This head closes the front of a hand-held hydraulic crimping tool: it guides two dies in line with the ram and carries the crimping force, 157 kN and at most 160 kN, back to the cylinder for 5,000 crimps. Measured from the cylinder's front end, an M58 x 1.5 male thread lies 6.5 to 17.5 mm behind, on which the head turns 240 degrees until an M4 dog screw, 2.5 mm behind, meets its stop; ahead lie the seat of a return spring at 17 mm (40 mm outside, up to 415 N), a 31.85 mm ram rod to be guided there, and at 92 mm the axis of a 19.95 mm cross pin with 62 mm between its head and nut. The dies are 37.4 mm wide and 20 mm high with side grooves 10.4 mm wide and 2.2 mm deep, 32 mm lug barrels must pass between the sides, and 4,000 heads a year go to damp sites. Pumped without dies, the ram's 43.95 mm piston, with a 0.2 mm chamfer, must stop on the head 0.75 mm ahead of the cylinder's front end, with up to 160 kN; the spring then pushes about 440 N.

The force has to get round the dies, so two prongs pull on either side of them. I make the head of 42CrMo4, drop-forged, machined, hardened to 45 HRC and painted; cut from solid bar it would turn 3.6 kg into 1.1 kg.

- **Prongs:** 40 mm high, which leaves 10 mm above and below each 20 mm pin hole. The four strips there have about 101 mm² each, so 157 kN gives 390 MPa. The peak at the hole's edge is far higher and needs a test.
- **Window:** 38 mm wide, with ribs 10 mm wide and 2 mm high for the die grooves. Between the ribs 34 mm stays clear for the barrel.
- **Socket:** the 60 mm relief ahead of the thread leaves a 3 mm wall in the 66 mm head, at 157,000 / 582 = 270 MPa through the dog screw's hole. Its corners are rounded. The shoulder ahead of it, round the 41.3 mm spring room, stops the piston on about 150 mm²: 160,000 / 150 = 1,070 MPa, under the steel's yield of about 1,300 MPa.
- **Web:** 2 mm between spring seat and window, with a 32 mm hole that guides the rod.
- **Forging:** 7 degrees of draft and 10 mm root radii.

CAD program (FreeCAD, mm):

```python
"""Fork head. x runs forward from its rear face; the cylinder's front end is at x = 20."""

from math import radians, tan

import FreeCAD as App
import Part
from FreeCAD import Vector

HEAD_X = 50
BODY_FRONT = 70
HEAD_THREAD = 58
PITCH = 1.5
HEAD_D, HEAD_L, WINDOW_X, WINDOW_W = 66, 135, 39, 38
PRONG_H = 40  # leaves 10 mm above and below the cross pin
ROOT_R, TIP_R, EDGE_R, DRAFT, HEAD_CHAMFER = 10, 2.5, 1.5, 7, 1
CORNER_R = 4.5
RIB_W, RIB_H = 10, 2
SOCKET_L = BODY_FRONT - HEAD_X + PITCH / 2  # the head is screwed home, then back by up to a turn until its stop screw is over the start of the rebate in the cylinder's nose, in which the screw's dog runs
HEAD_RELIEF_D, HEAD_MOUTH_L, SPRING_ROOM_D, SPRING_SEAT_X = 60, 0.5, 41.3, 37
HEAD_RELIEF_X, HEAD_RELIEF_R = 12, (1, 2)  # its corners behind and ahead
ROD_HOLE_D, ROD_HOLE_END = 32, 43  # guides the ram
CROSS_X, CROSS_D, SEAT_Y, SEAT_L = 112, 20, 31, 23
STOP_X = 17.5
STOP_THREAD = 4

X_AXIS = Vector(1, 0, 0)


def edges_at(shape, x):
    """The edges whose ends all lie in the plane at x."""
    return [e for e in shape.Edges if all(abs(v.X - x) < 1e-4 for v in e.Vertexes)]


def rounded_block(length, width, height, corner):
    """A block with its upright edges rounded to CORNER_R."""
    block = Part.makeBox(length, width, height, corner)
    return block.makeFillet(CORNER_R, [e for e in block.Edges if e.BoundBox.ZLength > 1])


def fork_outside(rear):
    """The head's forged skin, with its rear face at x = rear."""
    lean, h, top = tan(radians(DRAFT)), PRONG_H / 2, HEAD_D / 2 + 5
    upper = [(HEAD_L - h * lean, h), (WINDOW_X, h), (WINDOW_X - (top - h) * lean, top), (rear, top)]
    lower = [(x, -z) for x, z in reversed(upper)]
    outline = [(HEAD_L, 0), *upper, *lower, (HEAD_L, 0)]
    wire = Part.makePolygon([Vector(x, -HEAD_D, z) for x, z in outline])
    side = Part.Face(wire).extrude(Vector(0, 2 * HEAD_D, 0))
    for x, r in ((WINDOW_X, ROOT_R), (HEAD_L - h * lean, TIP_R), (HEAD_L, 40)):
        side = side.makeFillet(r, edges_at(side, x))

    bar = Part.makeCylinder(HEAD_D / 2, HEAD_L + 1 - rear, Vector(rear, 0, 0), X_AXIS)
    fork = bar.common(side).removeSplitter().Solids[0]
    skin = max(fork.Faces, key=lambda f: f.Area)
    return fork.makeFillet(EDGE_R, [e for e in skin.Edges if e.BoundBox.XMin > rear + 1])


head = fork_outside(0)
head = head.makeChamfer(HEAD_CHAMFER, edges_at(head, 0))

for half, start, height in (
    (WINDOW_W / 2 - RIB_H, -HEAD_D, 2 * HEAD_D),
    (WINDOW_W / 2, RIB_W / 2, HEAD_D),
    (WINDOW_W / 2, -RIB_W / 2 - HEAD_D, HEAD_D),
):
    window = rounded_block(HEAD_L + 5 - WINDOW_X, 2 * half, height, Vector(WINDOW_X, -half, start))
    head = head.cut(window)

for d, end in (
    (HEAD_RELIEF_D, HEAD_MOUTH_L),
    (HEAD_THREAD, HEAD_RELIEF_X),
    (SPRING_ROOM_D, SPRING_SEAT_X),
    (ROD_HOLE_D, ROD_HOLE_END),
):
    head = head.cut(Part.makeCylinder(d / 2, end, Vector(0, 0, 0), X_AXIS))

behind, ahead = HEAD_RELIEF_R
relief = Part.makeCylinder(HEAD_RELIEF_D / 2, SOCKET_L - HEAD_RELIEF_X, Vector(HEAD_RELIEF_X, 0, 0), X_AXIS)
relief = relief.makeFillet(behind, edges_at(relief, HEAD_RELIEF_X))
relief = relief.makeFillet(ahead, edges_at(relief, SOCKET_L))
head = head.cut(relief)

for y in (SEAT_Y, -SEAT_Y - HEAD_D):
    length = SEAT_L + 2 * CORNER_R
    seat = rounded_block(length, HEAD_D, 2 * PRONG_H, Vector(CROSS_X - length / 2, y, -PRONG_H))
    head = head.cut(seat)

cross_hole = Part.makeCylinder(CROSS_D / 2, 2 * HEAD_D, Vector(CROSS_X, -HEAD_D, 0), Vector(0, 1, 0))
stop_hole = Part.makeCylinder(STOP_THREAD / 2, HEAD_D, Vector(STOP_X, 0, 0), Vector(0, 0, -1))

result = head.cut(cross_hole).cut(stop_hole).removeSplitter()
Part.show(result)
```
